This part joins one finger of a robot hand to the palm and turns the finger's pull cord from the palm into the finger.

Datum: the knuckle axis; x toward the fingertip, y toward the palm side, z along the axis.
- Finger base: a stub 7 mm wide (z) and 6.8 mm deep (y), centred on the axis and reaching x −11.3. It carries the knuckle pin and must be replaceable.
- Palm: a flat seat at y −3.6, 17.4 mm wide, from x −15.9 upward, with solid plastic behind it.
- Cord: 0.8 mm, turned through up to 79°, with the finger open, by a bearing of 2 × 5 × 2.5 mm centred at x −15, y 3.
- Finger: its fork turns beside the stub with a 3.4 mm radius. When shut, its first link lies across the front at y 6, down to x −10.
- Load: the cord pulls 66 N at servo stall, so the bearing sees up to 84 N. The fingertip adds 12 N.
- Needed: 1,200 a year, used indoors.

A 17 × 10.2 × 9.3 mm PLA block does the job, printed on the face that meets the palm. Its top stops at x −3.8, 0.4 mm short of the turning fork, and its front at y 5.7, 0.3 mm short of the shut finger.

The stub slides in from the back into a socket 7.2 mm wide, so the palm's seat then closes it in. A 2 mm cross pin through the 2.2 mm front wall holds it. A short tab carries that wall up in front of the stub.

The bearing hangs in an ear 8 mm wide below the block. Its slot is 3.1 mm wide, with low lands that touch only the inner ring, and the pin is pressed into both cheeks.

Two 2 mm screws stand 5.85 mm either side of the middle, beside the socket. Their heads sit in scallops on a flat floor at y 4, out of the finger's way. The 7.6 mm of plastic under each head is clamped straight onto the seat.

The part in build123d (millimetres):

```python
"""Finger mount."""

import math
from functools import cache
from build123d import *

PIN_TIGHT = 1.97
SHORT_PIN = 8
SCREW_CLEAR = 2.3
SIDE_PLAY, SEAT_PLAY, LEAD_IN = 0.3, 0.2, 0.3
PULLEY_D, PULLEY_W, PULLEY_RING = 5, 2.5, 2.8  # MR52ZZ, and its inner ring
PULLEY_SLOT, NEST_R = PULLEY_W / 2 + SIDE_PLAY, PULLEY_D / 2 + SIDE_PLAY
LAND_D, LAND_H = PULLEY_RING, 0.2  # on each cheek: only the inner ring touches
FAR = 70  # reach of a cut that runs right through
BASE_HALF, BASE_R, BASE_FOOT, BASE_PIN = 3.5, 3.4, -11.3, -8.5
MOUNT_HALF, MOUNT_TOP, MOUNT_FOOT, MOUNT_BACK, MOUNT_FRONT = 8.5, -3.8, -14, -3.6, 5.7
MOUNT_PULLEY, MOUNT_EAR = (-15, 3), 4
MOUNT_SCREWS, MOUNT_SEAT = [(-11.3, side * 5.85) for side in (-1, 1)], 4
ADD = Mode.ADD
CUT = Mode.SUBTRACT
HERE = Location()
FACING = Rot(90, 0, 0)  # an outline in x and z, with its depth along -y
ALONG = Location(Plane.YZ)  # an outline in y and z, with its depth along x


def outline(points, plane=Plane.XY):
    with BuildSketch(plane) as sketch:
        Polygon(*[p[:2] for p in points], align=None)
        for x, y, radius in (p for p in points if len(p) == 3):
            fillet(sketch.vertices().sort_by_distance((x, y, 0))[0], radius)
    return sketch.sketch


def slab(points, z0, z1, mode=ADD, at=HERE):
    """Extrudes an outline from z0 to z1."""
    plane = Plane(at).offset(z0)
    extrude(outline(points, plane), amount=z1 - z0, dir=plane.z_dir, mode=mode)


def block(x0, x1, y0, y1, z0, z1, mode=ADD, at=HERE):
    with Locations(at * Pos(x0, y0, z0)):
        Box(x1 - x0, y1 - y0, z1 - z0, align=Align.MIN, mode=mode)


def rod(centre, d, z0, z1, mode=ADD, at=HERE):
    with Locations(at * Pos(*centre, (z0 + z1) / 2)):
        Cylinder(d / 2, z1 - z0, mode=mode)


def bore(centre, d, z0=-FAR, z1=FAR, at=HERE):
    rod(centre, d, z0, z1, CUT, at)


def pin_hole(centre, d, length, at=HERE, reach=4):
    """A reamed hole with a lead-in at each end of this length; the punch that presses a pin in stops on it."""
    end, mouth = length / 2, d / 2 + LEAD_IN
    half = [(d / 2, end - LEAD_IN), (mouth, end), (mouth, end + reach), (0, end + reach)]
    add(at * Pos(centre) * turned(half + [(r, -z) for r, z in reversed(half)]), mode=CUT)


def pulley_lands(at):
    """A low boss on each cheek, on which a pulley's inner ring stops."""
    land = turned([(0, PULLEY_SLOT - LAND_H), (LAND_D / 2, PULLEY_SLOT - LAND_H), (LAND_D / 2 + 2 * LAND_H, PULLEY_SLOT + LAND_H), (0, PULLEY_SLOT + LAND_H)])
    for turn in (0, 180):
        add(at * Rot(turn, 0, 0) * land)


def turned(points):
    with BuildPart() as part:
        revolve(outline(points, Plane.XZ), Axis.Z)
    return part.part


@cache
def make_finger_mount():
    x, y = MOUNT_PULLEY
    socket = BASE_HALF + SEAT_PLAY / 2
    with BuildPart() as part:
        slab([(MOUNT_BACK, -MOUNT_HALF, 0.8), (MOUNT_FRONT, -MOUNT_HALF), (MOUNT_FRONT, MOUNT_HALF), (MOUNT_BACK, MOUNT_HALF, 0.8)], MOUNT_FOOT, MOUNT_TOP, at=ALONG)
        slab([(MOUNT_TOP, -3), (-0.1, -3, 2.6), (-0.1, 3, 2.6), (MOUNT_TOP, 3)], -MOUNT_FRONT, -BASE_R - SEAT_PLAY / 2, at=FACING)
        slab([(MOUNT_FOOT, y - 2.8), (x - 3, y - 2.8, 1.5), (x - 3, 7.2, 1), (MOUNT_FOOT - 0.6, 7.2), (MOUNT_FOOT + 2, MOUNT_FRONT)], -MOUNT_EAR, MOUNT_EAR)
        block(BASE_FOOT, 0, -FAR, BASE_R + SEAT_PLAY / 2, -socket, socket, CUT)
        slab([(-20, y - 2.9), (x + NEST_R, y - 2.9, 2.6), (x + NEST_R, 9), (-20, 9)], -PULLEY_SLOT, PULLEY_SLOT, CUT)
        pulley_lands(Pos(MOUNT_PULLEY))
        pin_hole(MOUNT_PULLEY, PIN_TIGHT, SHORT_PIN, reach=MOUNT_HALF)
        pin_hole((BASE_PIN, 0), PIN_TIGHT, 2 * MOUNT_FRONT, FACING)
        # A scallop on each side of the ear, on whose flat floor a screw's head bears
        for along, across in MOUNT_SCREWS:
            inner, outer = across - math.copysign(2, across), 2 * across
            slab([(along + 2.1, inner, 2), (along + 2.1, outer), (MOUNT_FOOT - 0.5, outer), (MOUNT_FOOT - 0.5, inner, 2)], -FAR, -MOUNT_SEAT, CUT, FACING)
            bore((along, across), SCREW_CLEAR, at=FACING)
    return part.part


result = make_finger_mount()
```
